This is the see-through left wall of a nitrogen-purged benchtop dry cabinet: it fills the 445 mm between front frame and back panel and joins a 6 mm floor and top, whose outer faces are 334 mm apart, with its outer face 4 mm beyond their edges whatever the stock's real thickness. From its lower front corner, four 6 mm sleeve nuts for a tray rack sit 74 and 374 mm back at heights of 77 and 257 mm and carry 12.5 N each, while two pairs for hinges, through a 6 mm outer strip, sit 21 mm back at 38.75 and 63.25 mm and at 238.75 and 263.25 mm, each hinge pulling 24 N sideways and 47 N forwards. Gas pressure may reach an estimated 0.6 kPa, rooms are at 15 to 35 °C, washing is with water and mild detergent, and we need 300 a year without a mould.

The wall has to be clear, gas-tight and made without a mould, so it is routed from 6 mm cast acrylic and solvent-cemented to its neighbours.

Floor and top lie in rebates 6 mm wide and 2 mm deep along the inner face. The router leaves 4 mm behind them, and that sets the cabinet's width even when the sheet is thicker or thinner than 6 mm.

Acrylic can hold about 5 MPa for good. At 0.6 kPa, a 1 mm strip spanning the 322 mm between floor and top sees 0.0006 x 322² / 8 = 7.8 Nmm. Over a section modulus of 6 mm³ that is 1.3 MPa. A rack sleeve presses with 12.5 / (6 x 6) = 0.35 MPa.

No thread is cut in the acrylic. All eight holes are plain, 6.2 mm across, which leaves 0.1 mm of adhesive round each 6 mm sleeve.

The part in FreeCAD (millimetres):

```python
"""Left side."""

import FreeCAD as App
import Part
from FreeCAD import Vector

DEPTH = 457
TOP = 337
WALL = 6
RUNNER_T = 3
HEIGHT = TOP - RUNNER_T
INNER_D = DEPTH - 2 * WALL
MID_Y = DEPTH / 2
MID_Z = RUNNER_T + HEIGHT / 2
REBATE = 2  # floor and top lie in the sides, so that the router sets the width whatever the sheet's thickness
SLEEVE_HOLE = 6.2
RACK_Y = 230
RACK_Z = 170
RACK_SPAN = 300
RACK_SCREW_PITCH = 180
DOOR_Z = 154
HINGE_PITCH = 200
HINGE_SCREW_PITCH = 24.5
HINGE_Y = 3
BODY_LEAF_SCREW = 24


def pair(pitch, middle=0):
    return [middle - pitch / 2, middle + pitch / 2]


RACK_SCREWS = [(y, z) for y in pair(RACK_SPAN, RACK_Y) for z in pair(RACK_SCREW_PITCH, RACK_Z)]
HINGE_SCREWS = [z for middle in pair(HINGE_PITCH) for z in pair(HINGE_SCREW_PITCH, middle)]


def plate(length, width, t, *holes):
    """A flat piece about its middle; each of holes is (diameter, places)."""
    p = Part.makeBox(length, width, t, Vector(-length / 2, -width / 2, 0))
    return p.cut([Part.makeCylinder(d / 2, t, Vector(x, y, 0)) for d, places in holes for x, y in places])


def side_wall(hand):
    """Its inner face is up; x runs back (1) or forward (-1)."""
    p = plate(INNER_D, HEIGHT, WALL, (SLEEVE_HOLE, [(hand * (y - MID_Y), z - MID_Z) for y, z in RACK_SCREWS]))
    return p.cut([
        Part.makeBox(INNER_D, WALL, REBATE, Vector(-INNER_D / 2, y - WALL / 2, WALL - REBATE))
        for y in pair(HEIGHT - WALL)
    ])


result = side_wall(1).cut([
    Part.makeCylinder(SLEEVE_HOLE / 2, WALL, Vector(HINGE_Y + BODY_LEAF_SCREW - MID_Y, DOOR_Z - MID_Z + z, 0))
    for z in HINGE_SCREWS
])
Part.show(result)
```
